A sheet-metal fan housing, 400 high, hangs from a mast, and your part is the column in its middle that takes the mast and passes the weight to roof and floor. Heights are from the housing's underside. The column stands on a floor plate whose top is at 4.6 and leaves through the roof at 400. Under the column's middle a 6 mm drain hole runs through plate and floor. The mast is 35 mm square; its foot is at 425. It has cross holes, front to back, for an 8 mm pin at 515 and an M8 bolt at 453. Between the two fan ducts there are 68 mm of room. A terminal strip is screwed to the back face with two M3 screws at 273 and 377, and can only be reached from outside. The hanging load is 490 N, with up to 20 N m of bending from braking. Condensation runs down the mast. 40 a year.

The mast picks the size. Stock 40 × 40 × 2 tube has a 36 mm bore, so the 35 mm mast enters with 0.5 mm a side, and 40 mm outside passes easily between the ducts. Stainless 304 welds to the housing and stands the wet.

One tube runs from the floor plate to 530, 525 mm long. Welded at floor and roof, it is held at two levels almost 400 apart, so it cannot tilt in thin sheet. The mast is housed over 105 mm.

The pin hole is 8.2 and the bolt hole 9, each through both walls. The tube ends 15 mm above the pin's centre. On two walls the pin bears with 490 / 32 mm² = 15 MPa, and 20 N m on 3.7 cm³ is under 6 MPa.

Two 5 mm holes in the back wall take blind rivet nuts, as nobody can reach inside. Sawing and drilling are all it needs.

The part in OpenSCAD (millimetres):

```openscad
// Spine.

$fn = 96;

SHEET = 1.52;
PLATE = 3.04;
TUBE_WALL = 2;
TUBE_CORNER = 4;
CLEAR_8 = 9;
RIVET_NUT_3 = 5;  // blind rivet nut's hole
PIN_HOLE = 8.2;
SPINE = 40;
SPINE_TOP = 530;  // the mast's socket runs on down to the housing's floor
STRIP_Z = 325;
STRIP_HOLES = 104;
MAST_PIN_Z = 515;
MAST_BOLT_Z = 453;
EPS = 0.01;

// Hole along y at height z, from the spine's +y face to depth.
module pierce(d, z, depth = 6) {
    translate([0, SPINE / 2 + EPS, z])
        rotate([90, 0, 0])
            cylinder(d = d, h = depth + EPS);
}

module rounded_rectangle(w, h, r) {
    offset(r = r)
        square([w - 2 * r, h - 2 * r], center = true);
}

// Section of stock rectangular tube.
module tube(w, h) {
    difference() {
        rounded_rectangle(w, h, TUBE_CORNER);
        rounded_rectangle(w - 2 * TUBE_WALL, h - 2 * TUBE_WALL, TUBE_CORNER - TUBE_WALL);
    }
}

module spine() {
    difference() {
        translate([0, 0, SHEET + PLATE])
            linear_extrude(height = SPINE_TOP - SHEET - PLATE)
                tube(SPINE, SPINE);
        pierce(PIN_HOLE, MAST_PIN_Z, SPINE + 1);
        pierce(CLEAR_8, MAST_BOLT_Z, SPINE + 1);
        for (side = [-1, 1])
            pierce(RIVET_NUT_3, STRIP_Z + side * STRIP_HOLES / 2);
    }
}

spine();
```
